In a rotary table the worm sits in an eccentric sleeve that the user swings by hand, and this screw must lock the sleeve, by finger force alone, against about 0.85 Nm (131 N of gear push at 1.25 mm, and 0.68 Nm from the crank). Going outward from the sleeve's axis, its tip meets the floor of a groove 6 mm wide at 14.5 mm radius, 0.5 mm below the sleeve's 30 mm surface, and an M6 thread runs through the iron boss from 15 to about 24.5 mm. Its finger bar is a steel pin 4 mm thick and 28 mm long, the table's rim passes 20 mm from the screw's axis, oil and chips are about, and the yearly need is 2,000.

Fingers pushing 20 N on each end of the bar give 20 × 0.028 = 0.56 Nm, and the M6 thread makes about 470 N of that. At friction 0.1 on the tip and on the bore opposite, the sleeve is held with 0.1 × 470 × (14.5 + 15) = 1,390 Nmm, or 1.4 Nm against the 0.85 asked.

The screw is turned from C45. Its tip narrows to a 4.5 mm flat, so it reaches the groove's floor without touching the groove's sides. The thread is 11 mm long and ends in a 2 mm relief.

The head starts 13 mm from the tip. That leaves it about 3 mm off the boss, so the tip always tightens first. The cross hole is 3.97 mm, which grips the pin by 0.03 mm, and it holds the bar about 9 mm off the boss, where fingers get round it. The bar turns 6 mm clear of the rim.

The part in OpenSCAD (millimetres):

```openscad
// Lock screw. z runs outward from its tip, which lies 14.5 mm from the sleeve's axis when the screw is tight.

$fn = 96;

PRESS = 0.03;
EDGE = 0.5;  // chamfer of turned edges
LOCK_HEAD_D = 9;
LOCK_HEAD_L = 12;
LOCK_SHANK_D = 6;
LOCK_SHANK_L = 13;
LOCK_TIP_D = 4.5;
LOCK_BAR_Z = 8;
PIN_D = 4;
RELIEF_W = 2;
eps = 0.01;

// The half section of the turned piece, as (radius, z).
module section() {
    tip_chamfer = (LOCK_SHANK_D - LOCK_TIP_D) / 2;
    top = LOCK_SHANK_L + LOCK_HEAD_L;

    polygon([
        [0, 0],
        [LOCK_SHANK_D / 2 - tip_chamfer, 0],
        [LOCK_SHANK_D / 2, tip_chamfer],
        [LOCK_SHANK_D / 2, LOCK_SHANK_L - RELIEF_W],
        [LOCK_TIP_D / 2, LOCK_SHANK_L - RELIEF_W],
        [LOCK_TIP_D / 2, LOCK_SHANK_L],
        [LOCK_HEAD_D / 2, LOCK_SHANK_L],
        [LOCK_HEAD_D / 2, top - EDGE],
        [LOCK_HEAD_D / 2 - EDGE, top],
        [0, top]
    ]);
}

module screw() {
    difference() {
        rotate_extrude() section();

        // cross hole for the bar
        translate([0, 0, LOCK_SHANK_L + LOCK_BAR_Z])
            rotate([90, 0, 0])
                cylinder(d = PIN_D - PRESS, h = LOCK_HEAD_D + 2 * eps, center = true);
    }
}

screw();
```
